- Clamps wheel and brake disc to a car's hub. Five to a hub, 500,000 a year.
- The hub's flange is 11 mm thick with 14.5 mm holes on a 108 mm circle. The stud goes in from behind and must neither turn nor fall out when the nut is worked.
- Outboard of the flange come a 7 mm disc hat, the wheel and an M14 x 1.5 nut, which need thread up to 30 mm from the flange.
- Behind the flange a fixed bearing ring, 88 mm across, begins 6 mm away.
- In hard cornering the wheel's moment is about 2.9 kN m.
- Fitters start the nut by hand, often at an angle.
- Salt and brake heat.

The most loaded of five studs takes about 4 x 2,900 / (5 x 0.108) = 21.5 kN in cornering. Over the thread's 125 mm² that is 172 MPa, which leaves most of a hardened stud's strength for clamping.

It is cold headed from 23MnB4, with the thread rolled, then hardened and zinc-flake coated. Heading wastes no metal, which counts at half a million a year.

A knurl, 14.8 mm across, bites into the 14.5 mm hole over 9 mm, to stop the stud turning. At 14.58 mm it would be too small: a hole drilled 0.07 mm large, which is an ordinary tolerance, would leave it 0.01 mm of bite, and a rusted nut would turn the stud. At 14.8 mm it keeps 0.23 mm in that hole. It tapers off before the flange's front, so it can't raise a burr under the disc. The head, 21 mm across, stops it pulling through; at 4.5 mm high it passes the bearing ring with 1.5 mm to spare.

The thread starts 1.6 mm outside the flange and ends at 30 mm. Beyond it a plain nose, 12.1 mm across and 7 mm long, centres and squares the nut before the threads meet. A nose 11.6 mm across and 2.2 mm long would only centre it: that measures 11.8 mm from corner to corner and tips freely in the nut's 12.4 mm bore, so a nut started at an angle could still cross. The longer nose stops the nut's tilt at 2 to 5 degrees, while crossing takes a pitch across the thread, 1.5 in 13 mm or 6.6 degrees. It brings the stud's end to 39 mm from the flange, so the wheel's designer is asked for nuts that are open, or hollow to beyond there: a closed nut that met the nose would not clamp the wheel.

The part in OpenSCAD (millimetres):

```openscad
// Wheel stud.
//
// z = 0 is the flange's back face, under the head; z points outboard, and the flange's front is at z = 11.
// Knurl and thread are drawn plain, at their full diameters.

$fn = 96;

tight = 0.15;  // the knurl's bite into its hole, on the radius
pitch = 1.5;
stud_d = 14;
stud_l = 38.8;
nose_d = 12.1;
nose_l = 7;  // squares the nut before the threads meet
stud_seat = 14.5;
stud_head = [21, 4.5];
flange_t = 11;

head = stud_head[0];
height = stud_head[1];
knurl = stud_seat / 2 + tight;
core = (stud_d - 0.65 * pitch) / 2;
tip = flange_t + stud_l;

profile = [
    [0, -height],
    [head / 2 - 1, -height],
    [head / 2, 1 - height],
    [head / 2, 0],
    [knurl, 0],
    [knurl, flange_t - 2],
    [core, flange_t],
    [core, flange_t + 1],
    [stud_d / 2, flange_t + 1.6],
    [stud_d / 2, tip - nose_l - 1.8],
    [nose_d / 2, tip - nose_l - 0.8],
    [nose_d / 2, tip - 0.8],
    [5, tip],
    [0, tip],
];

rotate_extrude()
    polygon(profile);
```
